Design the piston for a 50.8 mm air cylinder, 2,000 a year. Its rod-side face is the datum.

It runs in a hard anodised bore that it must not touch with bare metal, and stops against flat floors 18.30 mm apart after 8.89 mm of travel. The bore has a 1.0 mm lead-in at each end that seal and guide must stay off. Use an X-ring AS568-133 (2.62 section) and a split PTFE band, 3.18 x 1.57.

The rod is 19.05 mm across. Its shoulder seats 1.0 mm inside the datum face, and from there a 3/8-24 UNF stud runs 13.0 mm rearward, the first 2 mm of it a thread relief. It is tightened to 20 N m, so the piston must be held by a wrench. Both floors are relieved 0.5 mm deep inside a circle of 35.6 mm, so the piston lands only outside it. The rear floor also has a central pocket 22 mm across and 5.5 mm deep, measured from the stop face, that you may use.

Air pushes with 3,486 N at most; each stop gives a 9.5 kN blow, for 5 million cycles.

Thickness follows from the stops: 18.30 − 8.89 = 9.41 mm. That alone is too thin for the stud, so a hub 20 mm across and 5 mm long uses the pocket and brings the full thread to about 10.3 mm, more than one diameter.

The blows at the two ends bend the hub's root to and fro, so it has a 2 mm radius. Two flats, 15.88 mm apart, take a 5/8 in wrench; their feet are rounded to 1.5 mm.

The lands are 50.4 mm across, 0.2 mm off the bore, and the band carries the piston. From the front come a 1.0 mm land, the seal groove (3.0 wide, 46.2 root, 12% squeeze), another 1.0 mm land, the band groove (3.3 wide) and a last land of 1.1 mm. Both rings therefore clear the lead-ins.

It is turned from 6061-T6 bar, with lands, grooves, pilot and thread in one chucking. The flats are milled.

The model, in CadQuery:

```python
"""Piston. The rod side is z = 0; the hub points to the rear cap."""

import cadquery as cq

BORE = 50.8
STROKE = 8.89
EDGE = 0.3  # broken edges, and lead-ins at 45 degrees
GROOVE_EDGE = 0.15  # broken mouths of the seals' grooves
CORNER_R = 0.3  # inside corners of turned seats
GAP = 10.2  # open length between the caps
SEAT_DEPTH = 4.05
BARREL_L = GAP + 2 * SEAT_DEPTH
BAND_T = 1.57
BAND_PLAY = 0.04  # in the smallest bore
PISTON_D = BORE - 0.4  # the lands never touch the bore
PISTON_T = BARREL_L - STROKE
PISTON_LAND = 1.0
SEAL_GROOVE_D = 46.2  # 12% squeeze
SEAL_GROOVE_W = 3.0
BAND_GROOVE_D = BORE - BAND_PLAY - 2 * BAND_T
BAND_GROOVE_W = 3.3
BAND_GROOVE_Z = 2 * PISTON_LAND + SEAL_GROOVE_W
PISTON_GROOVES = ((SEAL_GROOVE_D, PISTON_LAND, SEAL_GROOVE_W), (BAND_GROOVE_D, BAND_GROOVE_Z, BAND_GROOVE_W))  # root, start, width
PILOT_D = 19.1  # centres the rod
PILOT_DEPTH = 1.0
HUB_D = 20.0  # lengthens the piston's thread, and has flats to tighten it by
HUB_H = 5.0
HUB_R = 2.0  # the blows at the two stops bend its root to and fro
HUB_FLATS_L = 4.4
HUB_FLATS_R = 1.5  # rounds the foot of each flat
PISTON_L = PISTON_T + HUB_H
STUD_D = 9.53
FLATS_AF = 15.88  # 5/8 in wrench


def circles(*rings):
    """A filter for the round edges given as pairs of diameter d and height z."""
    return lambda e: e.geomType() == "CIRCLE" and any(
        abs(2 * e.radius() - d) < 1e-3 and abs(e.Center().z - z) < 1e-3 for d, z in rings
    )


piston = (
    cq.Workplane("XY")
    .circle(PISTON_D / 2)
    .extrude(PISTON_T)
    .union(cq.Workplane("XY").circle(HUB_D / 2).extrude(PISTON_L))
    .cut(cq.Workplane("XY").circle(STUD_D / 2).extrude(PISTON_L))
    .cut(cq.Workplane("XY").circle(PILOT_D / 2).extrude(PILOT_DEPTH))
)
piston = (
    piston.edges()
    .filter(circles((PISTON_D, 0), (PISTON_D, PISTON_T), (PILOT_D, 0),
                    (STUD_D, PILOT_DEPTH), (STUD_D, PISTON_L), (HUB_D, PISTON_L)))
    .chamfer(EDGE)
)
piston = piston.edges().filter(circles((PILOT_D, PILOT_DEPTH))).fillet(CORNER_R)
piston = piston.edges().filter(circles((HUB_D, PISTON_T))).fillet(HUB_R)

for root_d, z, width in PISTON_GROOVES:
    groove = cq.Workplane("XY", origin=(0, 0, z)).circle(BORE / 2).circle(root_d / 2).extrude(width)
    piston = piston.cut(groove)
    piston = piston.edges().filter(circles((PISTON_D, z), (PISTON_D, z + width))).chamfer(GROOVE_EDGE)

for side in (-1, 1):
    flat = (
        cq.Workplane("YZ")
        .center(side * (FLATS_AF + HUB_D) / 2, PISTON_L - HUB_FLATS_L + HUB_H)
        .rect(HUB_D, 2 * HUB_H)
        .extrude(HUB_D, both=True)
        .edges("|X")
        .fillet(HUB_FLATS_R)
    )
    piston = piston.cut(flat)

result = piston
```
